Please design the circuit board's outline and holes for a PCIe x16 card that feeds four cable ports; 20,000 a year. Datum: middle of the key slot x = 0, contact edge y = 0.

- **Slot:** tab from x = -12.15 to 72.15, 1.57 thick, key 1.9 wide and 8.4 high. The latch enters at y = 7.75 to 12.75, x = 82.3 to 88.2, and holds 44 N. The card must not enter a PCI slot.
- **Bracket:** M3 screws at x = -51.75, y = 7.75 and 52.75. Its bend ends at x = -57.35. Four lamps stand between the screws.
- **Ports:** origins at y = 14.2, x = 6.6, then every 20. From each: pegs of 0.94 at (4, 5.3) and (0, 16.2); 2 mm screws at (±5.5, 14.3); press-fit tails 0.54 wide in nine columns 0.75 apart, rows at y = 3, 6.1, 9.2 and 12.3, shifted 0.75, 0 and 1.5 in turn from +x. Plugs need the board to end below y = 38.

FR4, 1.57 mm thick, is drilled, plated and routed. The plugs keep the body down to 37.5 mm, while the upper bracket screw needs board at 52.75. So only an ear 10.75 mm wide rises to 56 mm. The board starts at x = -57.15, 0.2 mm clear of the bracket's bend.

The contact edge is bevelled at 20° over 1.3 mm on both faces, to spread the slot's springs. A guard 8 mm wide beside the tab reaches down to y = 4.5 and blocks a PCI slot.

The latch hook is 4.75 mm deep. With 44 N at its tip, 5.9 mm out, it sees 44 x 5.9 / (1.57 x 4.75² / 6) = 44 MPa, which FR4 bears easily. The notch's inner corners have 1 mm radii for the router.

Tail holes are 0.46 mm, so the tails must squeeze in. Peg holes are 1.0 mm, and the screws get 2.4 and 3.2 mm, so the pegs set each port's position.

CAD program (CadQuery, mm):

```python
"""Board."""

from math import radians, tan
import cadquery as cq

BOARD_T = 1.57  # PCIe CEM card
TAB_X = (-12.15, 72.15)  # PCIe CEM x16 edge, with its key and bevel
KEY_W, KEY_TOP = 1.9, 8.4
TAB_CHAMFER = 0.5
BEVEL, BEVEL_ANGLE = 1.3, 20
CARD_X = (-57.15, 92.85)
CARD_BOTTOM, FOOT_Y = 12.75, 4.5
GUARD_X = (-23.8, -15.8)  # keeps the card out of a PCI slot
RELIEF_W, RELIEF_TOP = 3.65, 9.4
HOOK_Y, HOOK_TIP, HOOK_NOTCH_X, HOOK_CHAMFER = (3, 7.75), 88.2, 82.3, 0.8  # for the x16 slot's latch
CARD_TOP, EAR_X, EAR_TOP = 37.5, -46.4, 56
CORNER_R, NOTCH_R = 2.5, 1
EAR_MID = (FOOT_Y + EAR_TOP) / 2
SCREW_X, SCREW_PITCH, SCREW_HOLE = -51.75, 45, 3.2
SCREW_YS = [EAR_MID - SCREW_PITCH / 2, EAR_MID + SCREW_PITCH / 2]
PORTS, PORT_X, PORT_Y, PORT_PITCH = 4, 6.6, 14.2, 20
PORT_XS = [PORT_X + i * PORT_PITCH for i in range(PORTS)]
PEGS = [(4, 5.3), (0, 16.2)]  # they enter the board before the tails
PEG_HOLE = 1
FIX_X = 5.5
FIX_Y = 14.3
FIX_HOLE = 2.4
COLUMNS, CONTACT_PITCH = 9, 0.75  # SFF-8643
ROWS = "DCBA"
ROW_Y = 3
ROW_PITCH = 3.1
TAIL_HOLE = 0.46
STAGGER = {"plus": 1, "minus": 0, "ground": 2}
WAFERS = [(((COLUMNS - 1) / 2 - i) * CONTACT_PITCH, list(STAGGER)[i % len(STAGGER)]) for i in range(COLUMNS)]
TAILS = {f"{row}{n}": (x, ROW_Y + i * ROW_PITCH + STAGGER[kind] * CONTACT_PITCH)
         for i, row in enumerate(ROWS) for n, (x, kind) in enumerate(WAFERS, 1)}


def outline(*corners):
    """A plate from corners (x, y), or (x, y, radius) where they are rounded."""
    plate = cq.Workplane("XY").polyline([c[:2] for c in corners]).close().extrude(BOARD_T)
    for x, y, radius in (c for c in corners if len(c) == 3):
        corner = cq.selectors.NearestToPointSelector((x, y, BOARD_T / 2))
        plate = plate.edges("|Z").edges(corner).fillet(radius)
    return plate


def board_outline():
    (left, right), (tab_left, tab_right), (hook_low, hook_high) = CARD_X, TAB_X, HOOK_Y
    c, key, hook_left = TAB_CHAMFER, KEY_W / 2, tab_right + RELIEF_W
    plate = outline(
        (left, FOOT_Y, CORNER_R), (EAR_X, FOOT_Y, CORNER_R), (EAR_X, CARD_BOTTOM, CORNER_R),
        (GUARD_X[0], CARD_BOTTOM, CORNER_R), (GUARD_X[0], FOOT_Y), (tab_left, FOOT_Y),
        (tab_left, c), (tab_left + c, 0), (-key - c, 0), (-key, c), (key, c), (key + c, 0),
        (tab_right - c, 0), (tab_right, c), (tab_right, hook_low + HOOK_CHAMFER),
        (hook_left, hook_low + HOOK_CHAMFER), (hook_left + HOOK_CHAMFER, hook_low),
        (HOOK_TIP - HOOK_CHAMFER, hook_low), (HOOK_TIP, hook_low + HOOK_CHAMFER), (HOOK_TIP, hook_high),
        (HOOK_NOTCH_X, hook_high, NOTCH_R), (HOOK_NOTCH_X, CARD_BOTTOM, NOTCH_R), (right, CARD_BOTTOM),
        (right, CARD_TOP, CORNER_R), (EAR_X, CARD_TOP, CORNER_R), (EAR_X, EAR_TOP, CORNER_R),
        (left, EAR_TOP, CORNER_R))
    for x, width, top in ((0, KEY_W, KEY_TOP), (tab_left - RELIEF_W / 2, RELIEF_W, CARD_BOTTOM),
                          (tab_right + RELIEF_W / 2, RELIEF_W, RELIEF_TOP)):
        plate = plate.cut(cq.Workplane("XY").center(x, 0).slot2D(2 * top, width, 90).extrude(BOARD_T))
    return plate


def holes(points, diameter):
    return cq.Workplane("XY").pushPoints(points).circle(diameter / 2).extrude(BOARD_T)


def at_ports(points):
    return [(port_x + x, PORT_Y + y) for port_x in PORT_XS for x, y in points]


drop = BEVEL * tan(radians(BEVEL_ANGLE))
bevels = (
    cq.Workplane("YZ", origin=(TAB_X[0], 0, 0))
    .polyline([(0, 0), (BEVEL, 0), (0, drop)]).close()
    .polyline([(0, BOARD_T), (0, BOARD_T - drop), (BEVEL, BOARD_T)]).close()
    .extrude(TAB_X[1] - TAB_X[0])
)

board = (
    board_outline()
    .cut(holes([(SCREW_X, y) for y in SCREW_YS], SCREW_HOLE))
    .cut(holes(at_ports(TAILS.values()), TAIL_HOLE))
    .cut(holes(at_ports([(-FIX_X, FIX_Y), (FIX_X, FIX_Y)]), FIX_HOLE))
    .cut(holes(at_ports(PEGS), PEG_HOLE))
    .cut(bevels)
)

result = board
```
